This plate heats two pairs of pipe-welding dies to 260 °C, and 20,000 are needed a year. On its centreline, measured up from the control box, M6 screws clamp the pairs at z 80 and 118.5, with flanges 37.5 and 26 mm across and 10 mm spigots entering from behind; the upper axis must work 25 mm from a wall. A U-shaped 6.6 mm tubular heater enters from below with legs 26 mm apart, closing to 21 mm round the upper axis, and a 5 × 22 mm sensor bulb enters on the centreline; steel guards clamp both faces with M4 screws at x ±30.5, z 40, while an M6 cut-out probe, 11 mm long, and an M4 earth screw enter from below at x −24 and +24. Each die takes a 150 N push, mostly balanced by its partner.

Heat must pass from tube to dies without an air gap, so A356 is gravity die cast round the heater. Both sides draft 3° from a middle parting. The faces are then milled, because the dies need flat seats.

At 15 mm thick the plate leaves 4.2 mm over the tube on each face. The die holes are 10.2 mm, and the upper one leaves 2.1 mm to the heater's loop. The tip's 16.7 mm radius ends 18.7 mm beyond the upper axis, inside the 25 mm allowed.

The bulb's 5.1 mm hole is 28.5 mm deep and stops below the lower die hole; a tapped M4 hole from the rear lets a screw keep the bulb in. Two ears reach out to the guard screws, and their undersides are milled flat for probe and earth. Pins that steady the heater in the mould leave 3 mm holes, placed under the upper dies' flanges.

CAD program (CadQuery, mm):

```python
"""Heating plate."""

from math import atan, atan2, cos, radians, sin, tan
import cadquery as cq

M4 = 4
M4_CLOSE = 4.3
M6 = 6
PLATE_T, PLATE_DRAFT = 15, 3
TIP_R, TIP_Z, FLANK = 16.7, 120.5, 11.3
FLARE_Z, SHOULDER = 82, (32.5, 57)
EAR_OUT, EAR_IN, EAR_TOP, EAR_Z, ROOT_Z = 37, 19, 44, 34.5, 43.5
DIE_HOLE = 10.2
TUBE_D, LEG_X, LOOP_R, TUBE_END = 6.6, 13, 10.5, 30
STEADY_D = 3  # left under the small dies by the pins that hold the heater's loop in casting
BULB_HOLE = 5.1
BULB_DEPTH = 28.5
KEEPER_Z = 47.8  # a screw seats on the rear face; its tip stands behind the bulb's shoulder
SEAT_X, SEAT_Z, SEAT_HOLE = 24, 35.5, 15  # tapped seats under the ears: cut-out left, earth screw right
SCREW_X, SCREW_Z = 30.5, 40
DIES = {20: dict(z=118.5, outside=26, length=14.5, hollow=16, male=(19.65, 19.4), female=(20.15, 19.94)),
        32: dict(z=80, outside=37.5, length=18, hollow=28, male=(31.65, 31.34), female=(32.15, 31.9))}


def make_heater_tube():
    top = DIES[20]["z"] + LOOP_R
    knee = top - 2 * LOOP_R
    lean = atan((LEG_X - LOOP_R) / (knee - FLARE_Z))  # the legs close in toward the tip
    bend = 40 * tan(lean / 2)  # from each corner to the ends of its 40 mm bend
    dx, dz = bend * sin(lean), bend * cos(lean)
    path = (
        cq.Workplane("XZ")
        .moveTo(LEG_X, TUBE_END)
        .lineTo(LEG_X, FLARE_Z - bend)
        .tangentArcPoint((LEG_X - dx, FLARE_Z + dz), relative=False)
        .lineTo(LOOP_R + dx, knee - dz)
        .tangentArcPoint((LOOP_R, knee + bend), relative=False)
        .lineTo(LOOP_R, top - LOOP_R)
        .threePointArc((0, top), (-LOOP_R, top - LOOP_R))
        .lineTo(-LOOP_R, knee + bend)
        .tangentArcPoint((-LOOP_R - dx, knee - dz), relative=False)
        .lineTo(-LEG_X + dx, FLARE_Z + dz)
        .tangentArcPoint((-LEG_X, FLARE_Z - bend), relative=False)
        .lineTo(-LEG_X, TUBE_END)
        .wire()
    )
    return cq.Workplane("XY", origin=(LEG_X, 0, TUBE_END)).circle(TUBE_D / 2).sweep(path)


def paddle(thickness):
    """The plate's outer form, drafted both ways from the parting."""
    touch = (TIP_R * cos(radians(FLANK)), TIP_Z + TIP_R * sin(radians(FLANK)))
    flare = (touch[0] + (touch[1] - FLARE_Z) * tan(radians(FLANK)), FLARE_Z)
    # the arc from the shoulder runs upright into the ear's outer side
    turn = 2 * atan2(EAR_OUT - SHOULDER[0], SHOULDER[1] - EAR_TOP)
    ear_r = (SHOULDER[1] - EAR_TOP) / sin(turn)
    ear_mid = (EAR_OUT - ear_r * (1 - cos(turn / 2)), EAR_TOP + ear_r * sin(turn / 2))
    side = (
        cq.Workplane("XZ")
        .moveTo(*touch)
        .lineTo(*flare)
        .tangentArcPoint(SHOULDER, relative=False)
        .threePointArc(ear_mid, (EAR_OUT, EAR_TOP))
        .lineTo(EAR_OUT, EAR_Z)
        .lineTo(EAR_IN, EAR_Z)
        .lineTo(EAR_IN, ROOT_Z)
        .lineTo(0, ROOT_Z)
        .wire()
        .val()
    )
    tip = cq.Edge.makeThreePointArc(
        cq.Vector(touch[0], 0, touch[1]),
        cq.Vector(0, 0, TIP_Z + TIP_R),
        cq.Vector(-touch[0], 0, touch[1]),
    )
    outline = cq.Face.makeFromWires(cq.Wire.combine([side, side.mirror("YZ"), tip])[0])
    outline = outline.fillet2D(3, [v for v in outline.Vertices() if abs(v.X) > 1 and v.Z < EAR_TOP - 0.1])
    outline = outline.fillet2D(10, [v for v in outline.Vertices() if abs(v.Z - SHOULDER[1]) < 0.1])
    half = cq.Solid.extrudeLinear(outline, cq.Vector(0, -thickness / 2, 0), PLATE_DRAFT)
    return cq.Workplane(obj=half).mirror("XZ", union=True)


def steady_pins():
    return (
        cq.Workplane("ZX", origin=(0, -PLATE_T, DIES[20]["z"]))
        .pushPoints([(0, -LOOP_R), (0, LOOP_R)])
        .circle(STEADY_D / 2 + PLATE_T / 2 * tan(radians(PLATE_DRAFT)))
        .extrude(PLATE_T, taper=PLATE_DRAFT)
        .mirror("XZ", union=True)
    )


die_holes = (
    cq.Workplane("XZ")
    .pushPoints([(0, die["z"]) for die in DIES.values()])
    .circle(DIE_HOLE / 2)
    .extrude(PLATE_T, both=True)
)
screw_holes = (
    cq.Workplane("XZ")
    .pushPoints([(-SCREW_X, SCREW_Z), (SCREW_X, SCREW_Z)])
    .circle(M4_CLOSE / 2)
    .extrude(PLATE_T, both=True)
)
keeper = cq.Workplane("XZ").center(0, KEEPER_Z).circle(M4 / 2).extrude(-PLATE_T)
bulb = cq.Workplane("XY", origin=(0, 0, ROOT_Z)).circle(BULB_HOLE / 2).extrude(BULB_DEPTH)

plate = (
    paddle(PLATE_T)
    .cut(steady_pins())
    .cut(make_heater_tube())
    .cut(die_holes)
    .cut(screw_holes)
    .cut(keeper)
    .cut(bulb)
)
# both ears are milled flat
plate = plate.cut(cq.Workplane("XY").box(2 * EAR_OUT, PLATE_T, SEAT_Z, centered=(True, True, False)))
for x, size in ((-SEAT_X, M6), (SEAT_X, M4)):
    plate = plate.cut(cq.Workplane("XY", origin=(x, 0, SEAT_Z)).circle(size / 2).extrude(SEAT_HOLE))

result = plate
```
